A wheeled robot's rear axle rocks 2 degrees each way about a lengthwise pivot, and this part is that pivot. Measured forward from the rear face of the rear support plate, it passes a reamed 12 mm hole in that 3 mm plate, two plastic bushes of 12.04 mm bore at 3.3 to 12.3 and 69.7 to 78.7 mm, and a second reamed 12 mm hole in a plate at 79 to 82 mm; the rear plate also has two M3 threads, 11 mm either side of the axis. It carries up to 600 N across its length when most of the robot's weight lands on this axle, works close to mopped floors, must come out rearward so that the axle can be dropped for service, and is needed 40 times a year.

The pin has to fill two sheet-metal holes and two bushes, stay put, and pull out to the rear. I turn it in one piece from C45: a shank of 11.96 mm, 82 mm long, so that it ends flush with the far plate, and a 30 mm head, 3 mm thick.

Strength doesn't decide the diameter. Each end takes 300 N at 6.3 mm from plate to bush middle, so 300 × 6.3 / 168 = 11 MPa. The 12 mm holes set it, and they keep the bushes at 300 / (12 × 9) = 2.8 MPa.

Two 3.4 mm holes in the head meet the M3 threads, so the screws stop the pin from turning or creeping out, and the wear stays in the bushes. The head's 15 mm radius covers an M3 cap head at 11 mm. The edges have 0.3 mm chamfers, which help the shank into the far hole. Blackening adds almost nothing to the fit, but by itself it hardly stops rust. Near mopped floors a dry pin could seize in the plates and score the bushes, so the shank must be greased all over before it goes in, and again at each service.

The model, in build123d:

```python
"""Rocker pin."""

import math
from collections import namedtuple
from build123d import *

WHEEL_R = 76
WHEEL_Y = 160
SHEET = 3
BAY_Y = 122
TAIL_Y = 2 * WHEEL_Y - BAY_Y
PIVOT_D, PIVOT_SCREW_X = 12, 11
METRIC = {2: (0.4, 2.4, 3.8, 1.5), 2.5: (0.45, 2.9, 4.5, 2), 3: (0.5, 3.4, 5.5, 2.5), 4: (0.7, 4.5, 7, 3), 5: (0.8, 5.5, 8.5, 4), 6: (1, 6.6, 10, 5), 8: (1.25, 9, 13, 6)}
CUT = Mode.SUBTRACT
SIDES = (1, -1)


def point(axis, along, u, v):
    """The point at `along` on an axis; u, v are the other two coordinates in the order x, y, z."""
    return Vector({"x": (along, u, v), "y": (u, along, v), "z": (u, v, along)}[axis])


def outline(corners):
    """A polygon; a corner with a third number is rounded by it."""
    with BuildSketch(mode=Mode.PRIVATE) as sketch:
        with BuildLine():
            Polyline(*[c[:2] for c in corners], close=True)
        make_face()
        for c in corners:
            if len(c) > 2:
                fillet(sketch.vertices().sort_by_distance((*c[:2], 0))[0], c[2])
    return sketch.sketch


def turned(profile, mode=Mode.ADD):
    """Revolves (radius, z) corners about Z."""
    revolve(Plane.XZ * outline(profile), Axis.Z, mode=mode)


def stepped(steps, z, edge=0.3, inside=False, root=0):
    """The (radius, z) contour of (diameter, end) steps that begin at z, with each outside corner chamfered, and each inside one by `root`."""
    s, contour = -1 if inside else 1, []
    for k, (d, end) in enumerate(steps):
        first, last = k == 0 or s * steps[k - 1][0] < s * d, k == len(steps) - 1 or s * steps[k + 1][0] < s * d
        contour += [(d / 2 - s * edge, z), (d / 2, z + edge)] if first else [(d / 2 + root, z)] * bool(root) + [(d / 2, z + root)]
        contour += [(d / 2, end - edge), (d / 2 - s * edge, end)] if last else [(d / 2, end - root)] + [(d / 2 + root, end)] * bool(root)
        z = end
    return contour


Round = namedtuple("Round", "outer inner")


def round_piece(z, outer, inner=(), edge=0.3, root=0):
    return Round(stepped(outer, z, edge, root=root), stepped(inner, z, inside=True) or [(0, z), (0, outer[-1][1])])


def lathe(piece):
    turned(piece.outer + piece.inner[::-1])


Drilling = namedtuple("Drilling", "at along d depth tap thread sink ream blind", defaults=(0, 0, 0, False, False))


def plain(d, axis, face, to, spots, sink=0, ream=False, blind=False):
    """Drilled holes from a face down to a depth."""
    return [Drilling(point(axis, face, *s), point(axis, math.copysign(1, to - face), 0, 0), d, abs(to - face), sink=sink, ream=ream, blind=blind) for s in spots]


def clear(m, axis, face, to, spots, sink=0):
    return plain(METRIC[m][1], axis, face, to, spots, sink)


def drill(holes):
    tools = []
    for h in holes:
        mouth = Plane(h.at, z_dir=h.along)
        if h.depth > h.thread:
            tools.append(Solid.make_cylinder(h.d / 2, h.depth, mouth))
        if h.tap:
            tools.append(Solid.make_cylinder(h.tap / 2, h.thread, mouth))
        if h.blind and not (h.tap or h.ream):
            tools.append(Solid.make_cone(h.d / 2, 0, 0.3 * h.d, mouth.offset(h.depth)))
        if h.sink:
            tools.append(Solid.make_cone(h.sink / 2, h.d / 2, (h.sink - h.d) / 2, mouth))
    add(tools, mode=CUT)


PIVOT_SCREWS = [(s * PIVOT_SCREW_X, WHEEL_R) for s in SIDES]
PIN_L = TAIL_Y - BAY_Y + 2 * SHEET
ROCKER_PIN = round_piece(-3, [(30, 0), (PIVOT_D - 0.04, PIN_L)])
ROCKER_PIN_HOLES = clear(3, "z", -3, 0, [(x, 0) for x, _ in PIVOT_SCREWS])
profile = ROCKER_PIN
holes = ROCKER_PIN_HOLES

with BuildPart() as piece:
    lathe(profile)
    if holes:
        drill(holes)

result = piece.part
```
